- Needed: a guard over a drone's live power terminals, against tools and screws that drop from above. 3,000 a year.
- Datum: the top of the plate below, on the terminals' axis.
- It stands on an insulating disc, 60 mm across and 1.5 mm thick.
- Two brass stars lie inside, with tips at 26.5 mm radius. The upper one's top is at 14 mm; screw heads on it reach 16.5 mm. It must be held down.
- Two pillars, 6 mm thick and 19 mm high, stand 8.5 mm to either side of the axis, on a line midway between two pairs of wires. Their tops are cored for 2.9 mm tapping screws.
- Six pairs of wires leave outward, every 60°, up to 8 mm off each centre line. Two single feed wires, 3 mm thick, leave 15° to either side of one pillar; at the disc's edge they reach 9.3 mm off the nearest pair's centre line. All are connected before the guard goes on.
- Posts begin at 43 mm radius; the plate above is at 38 mm.
- 22.2 V, 135 A at the peak; warm, with vibration.

The wires are already in place, so the guard has to drop over them. It is a cap of 60 mm with six gates that open downward. Each is 25 mm wide at the foot, enough for a pair of wires and a feed wire beside it, and leaves a leg of about 6 mm between neighbours. The legs stand on the disc.

The top is at 21 mm, which leaves 3 mm between the screw heads and the 1.5 mm roof. Two bosses reach down from the roof to 14 mm and press on the upper star, so the two cover screws also clamp the terminals. The bosses slip over the pillars with 6.2 mm bores. The pillars end 0.5 mm short of the roof, so the screws pull on the star and not on the pillar tops.

Injection moulding forms gates and bosses in one pull, with draft on all of them. The V0 grade of glass-filled PA6 suits live parts at this current.

The part in build123d (millimetres):

```python
"""Terminal cover."""

import math
from functools import cache
from build123d import *

DRAFT = 1
CLEAR = {2.2: 2.4, 2.5: 2.7, 3: 3.2, 4: 4.2}
ARMS = range(0, 360, 60)
STAR_T = 3
STAR_Z = 4.5
STAR_GAP = 3.5
STAR_TOP = STAR_Z + 2 * STAR_T + STAR_GAP
PILLARS = [(0, 8.5), (0, -8.5)]
PILLAR_D = 6
HOOD_R, HOOD_H, HOOD_WALL = 30, 21, 1.5
CUT = Mode.SUBTRACT


def tan(angle):
    return math.tan(math.radians(angle))


def outline(*corners):
    """A sketch through corners (x, y) or (x, y, radius)."""
    clockwise = sum(a[0] * b[1] - b[0] * a[1] for a, b in zip(corners, corners[1:] + corners[:1])) < 0
    with BuildSketch() as sketch:
        Polygon(*(c[:2] for c in (reversed(corners) if clockwise else corners)), align=None)
        for x, y, radius in (c for c in corners if len(c) == 3):
            fillet(sketch.vertices().sort_by_distance((x, y, 0))[0], radius)
    return sketch.sketch


def oblong(x0, x1, y0, y1, radius=0):
    (x0, x1), (y0, y1) = sorted((x0, x1)), sorted((y0, y1))
    return outline(*((x, y, radius) if radius else (x, y) for x, y in ((x0, y0), (x1, y0), (x1, y1), (x0, y1))))


def pad(sketch, start, end, mode=Mode.ADD, plane=Plane.XY, draft=0):
    """Extrudes a sketch between two heights over a plane; with draft it narrows toward the end."""
    extrude(plane.offset(start) * sketch, abs(end - start), dir=plane.z_dir * math.copysign(1, end - start), taper=draft, mode=mode)


def turned(*corners, mode=Mode.ADD, plane=Plane.XY):
    """Revolves a section of (radius, height) about the plane's normal."""
    revolve(plane.location * (Plane.XZ * outline(*corners)), Axis(plane.origin, plane.z_dir), mode=mode)


def pins(d, spots, start, end, plane=Plane.XY, draft=0, mode=Mode.ADD):
    """Round bosses, d across at the start."""
    with BuildPart(mode=Mode.PRIVATE) as pin:
        turned((0, start), (d / 2, start), (d / 2 - abs(end - start) * tan(draft), end), (0, end))
    add([plane * Pos(x, y) * pin.solid() for x, y in spots], mode=mode)


def holes(d, spots, start, end, plane=Plane.XY, draft=0):
    pins(d, spots, start, end, plane, draft, CUT)


@cache
def cover_gate():
    """The opening for an arm's wires."""
    with BuildPart(mode=Mode.PRIVATE) as gate:
        pad(oblong(22, 34, -12.5, 12.5), HOOD_WALL, HOOD_H - HOOD_WALL - 1, draft=2)
    return gate.part


@cache
def make_terminal_cover():
    under = HOOD_H - HOOD_WALL
    with BuildPart() as piece:
        turned((HOOD_R - HOOD_WALL, HOOD_WALL), (HOOD_R, HOOD_WALL), (HOOD_R - 0.5, HOOD_H, 2), (0, HOOD_H), (0, under), (HOOD_R - 0.5 - HOOD_WALL, under, 0.6))
        with PolarLocations(0, len(ARMS)):
            add(cover_gate(), mode=CUT)
        pins(PILLAR_D + 3.4, PILLARS, under, STAR_TOP, draft=DRAFT)
        holes(PILLAR_D + 0.2, PILLARS, STAR_TOP, under, draft=DRAFT)
        holes(CLEAR[3], PILLARS, under, HOOD_H)
    return piece.part


result = make_terminal_cover()
```
